Two cranks pull the blade beam of a hand-lever shear down through links. We need the pin that joins crank and link, two per machine, 600 a year.

From the crank's outer face inward there is an M16 thread through 25 mm of steel. Outward, the link's eye is 30 mm long and has a bronze bush of 20 mm bore. It should start 5.5 mm from the crank, with 0.5 mm of float, and turn with about 0.08 mm of play. A 1 mm shim and a standard circlip for a 20 mm shaft keep it on. The link must come off for service with hand tools.

The worst load comes when someone hauls on the lever with 400 N, at a radius of 580 mm, while the beam is jammed near the lower end of its stroke. There the link pulls only 23.4 mm from the crank's axis: 400 x 580 / 23.4 = 9,915 N across the pin, taken at the eye's middle. The load reverses in use, and the pin must not work loose. It is oiled weekly, in dusty air.

Held at one end only, the pin has to be clamped hard, so it screws in up to a collar. The collar is 30 mm across and 5 mm thick, with two flats 27 mm apart for a spanner. Tightened to 160 N m, the thread pulls with roughly 160 / (0.2 x 0.016) = 50 kN. That keeps the collar from lifting: the sideways load tips it with 9,915 x 20.5 = 203 N m, and it would lift at about 50 kN x (15² + 8²) / (4 x 15) mm = 241 N m. Friction holds only about 0.15 x 50 = 7.5 kN, so in such a jam the collar can slip sideways by the thread's play; the pin therefore goes in with thread locker, which keeps it from turning out. The pull also puts about 377 N/mm2 into the 13 mm relief behind the thread. Hence 42CrMo4, turned, hardened to about 40 HRC and ground, which also resists wear in the bush.

The running part is 19.92 mm in diameter. Beside the collar the bending stress is 32 x 9,915 x 15.5 / (π x 19.3³) = 218 N/mm2, about a fifth of the hardened steel's yield strength. An undercut with a 0.6 mm radius there lets the grinding wheel run out and avoids a sharp corner.

The circlip's groove, 19 mm in diameter and 1.3 wide, starts 36.5 mm from the crank, which leaves room for collar, float, eye and shim.

CAD program (FreeCAD, mm):

```python
"""Crank pin."""

import math

import FreeCAD as App
import Part
from FreeCAD import Vector

EDGE = 1
END_FLOAT = 0.5  # of the link's eye, between collar and shim
PIN_D, PIN_COLLAR_D, PIN_COLLAR_T, PIN_FLATS = 20, 30, 5, 27
PIN_PLAY, PIN_THREAD, PIN_TAIL = 0.08, 16, 20
PIN_RELIEF = 4
PIN_RELIEF_D = 13
PIN_LEAD = 1.5
PIN_END = 3
UNDERCUT_R, UNDERCUT_DEPTH, UNDERCUT_W, UNDERCUT_RAMP = 0.6, 0.3, 2.5, 1.1  # DIN 509 E
CLIP_GROOVE_D = 19
CLIP_GROOVE_W = 1.3
SHIM_T = 1
CRANK_EYE_L = 30


def clip_seat(eye_length):
    return PIN_COLLAR_T + END_FLOAT + eye_length + SHIM_T


def line(*points):
    """The edges through points (radius, height)."""
    return Part.makePolygon([Vector(u, 0, v) for u, v in points]).Edges


def arc(u, v, radius, start, end):
    """An arc about (u, v), between two angles in degrees."""
    angles = [math.radians(a) for a in (start, (start + end) / 2, end)]
    points = [Vector(u + radius * math.cos(a), 0, v + radius * math.sin(a)) for a in angles]
    return [Part.Arc(*points).toShape()]


eye_length = CRANK_EYE_L

groove, r = clip_seat(eye_length), (PIN_D - PIN_PLAY) / 2
top = groove + CLIP_GROOVE_W + PIN_END
thread_r, collar_r, groove_r = PIN_THREAD / 2, PIN_COLLAR_D / 2, CLIP_GROOVE_D / 2
relief_r = (PIN_THREAD - PIN_RELIEF_D) / 2
neck_r = thread_r - relief_r
undercut_r = r - UNDERCUT_DEPTH

# Half section, from the tail up
edges = line(
    (0, -PIN_TAIL),
    (thread_r - PIN_LEAD, -PIN_TAIL),
    (thread_r, -PIN_TAIL + PIN_LEAD),
    (thread_r, -PIN_RELIEF),
)
edges += arc(thread_r, -PIN_RELIEF + relief_r, relief_r, 270, 180)
edges += line((neck_r, -PIN_RELIEF + relief_r), (neck_r, -relief_r))
edges += arc(thread_r, -relief_r, relief_r, 180, 90)
edges += line(
    (thread_r, 0),
    (collar_r, 0),
    (collar_r, PIN_COLLAR_T),
    (undercut_r + UNDERCUT_R, PIN_COLLAR_T),
)
edges += arc(undercut_r + UNDERCUT_R, PIN_COLLAR_T + UNDERCUT_R, UNDERCUT_R, 270, 180)
edges += line(
    (undercut_r, PIN_COLLAR_T + UNDERCUT_R),
    (undercut_r, PIN_COLLAR_T + UNDERCUT_W - UNDERCUT_RAMP),
    (r, PIN_COLLAR_T + UNDERCUT_W),
    (r, groove),
    (groove_r, groove),
    (groove_r, groove + CLIP_GROOVE_W),
    (r, groove + CLIP_GROOVE_W),
    (r, top - EDGE),
    (r - EDGE, top),
    (0, top),
    (0, -PIN_TAIL),
)
pin = Part.Face(Part.Wire(edges)).revolve(Vector(0, 0, 0), Vector(0, 0, 1), 360)

# Flats on the collar
flats = Part.makeBox(
    PIN_FLATS,
    PIN_COLLAR_D + 2,
    PIN_TAIL + top + 2,
    Vector(-PIN_FLATS / 2, -collar_r - 1, -PIN_TAIL - 1),
)
pin = pin.common(flats)

result = pin
Part.show(result)
```
